This part holds a plastic finishing bowl down on its vibrating drive, and must stay locked however the plastic creeps. It screws onto an M12 rod whose thread starts 11 mm above the end of a fixed aluminium sleeve, 30 mm outside and 22 mm inside; round the sleeve, three rubber rings, each 62 mm across and 10 mm thick, push up with 2.6 kN once they are squeezed level with that end. The underside of the lid's hub, with a hole for the rod that is 16 mm wide there, lies 52 mm above the sleeve's end, and after being drawn down 8 mm it must be stopped here with about 360 N; abrasive media and compound wash round everything, and 500 machines are built a year.

The lock must not depend on plastic or rubber, so one flat face does two jobs: it tightens on the sleeve, metal to metal, and on the way down squeezes the rings to their set height. The flange is 64 mm across, which leaves 62 mm of flat inside its chamfer and covers the rings as they come. Squeezed from 30 mm to 23, they swell to some 69 mm and stand about 3 mm past the flat all round, into the open bowl. It is 12 mm thick.

A 30 mm hub rises to 44 mm above the sleeve's end. That leaves the lid its 8 mm of travel, after which the hub's top stops it.

The rod is plain for its first 11 mm above the sleeve, where a thread would jam. The bore is therefore opened to 13 mm for 17 mm. The remaining 27 mm is threaded M12, more than twice the diameter, which suits aluminium. Two flats 24 mm apart, on the top 18 mm of the hub, take a spanner.

All of it is turned from 6061-T6 bar with the flats milled, so it needs no tool of its own.

The part in CadQuery (millimetres):

```python
"""Bowl cap. It is tightened on the post sleeve, metal to metal, so that it stays locked however the bowl creeps."""

import cadquery as cq

BOWL_H = 263
POST_H = 181
ROD_D = 12
CAP_STACK_H = 23  # so squeezed, the seals press with 2.6 kN on a new bowl, and with 1.6 kN once bowl and rubber have crept
CAP_Z, LID_PULL = POST_H + CAP_STACK_H, 8  # the knob can draw the lid's hub this far down, at 55 N/mm, before the cap saves it from overstrain
CAP_D, CAP_T, CAP_HUB_D, CAP_FLATS, CAP_FLATS_H, CAP_CHAMFER = 64, 12, 30, 24, 18, 1
CAP_RELIEF_D, CAP_RELIEF_H = 13, 17
LID_SPIGOT_H = 12
DISH_H = 5
CAP_H = BOWL_H - LID_SPIGOT_H + DISH_H - LID_PULL - CAP_Z
THREAD_MOUTH = 0.5

rim = cq.Workplane("XY").circle(CAP_D / 2).extrude(CAP_T).edges("%CIRCLE").chamfer(CAP_CHAMFER)  # its rim is knurled
hub = cq.Workplane("XY").circle(CAP_HUB_D / 2).extrude(CAP_H).faces(">Z").edges().chamfer(CAP_CHAMFER)
flats = (  # spanner flats
    cq.Workplane("XY", origin=(0, 0, CAP_H - CAP_FLATS_H))
    .rarray(CAP_FLATS + CAP_HUB_D, 1, 2, 1)
    .box(CAP_HUB_D, CAP_HUB_D, CAP_H, centered=(True, True, False))
)

result = (
    rim.union(hub)
    .cut(flats)
    .faces(">Z").workplane(origin=(0, 0, CAP_H))
    .cskHole(ROD_D, ROD_D + 2 * THREAD_MOUTH, 90)
    .faces("<Z").workplane(origin=(0, 0, 0))
    .hole(CAP_RELIEF_D, CAP_RELIEF_H)
)
```
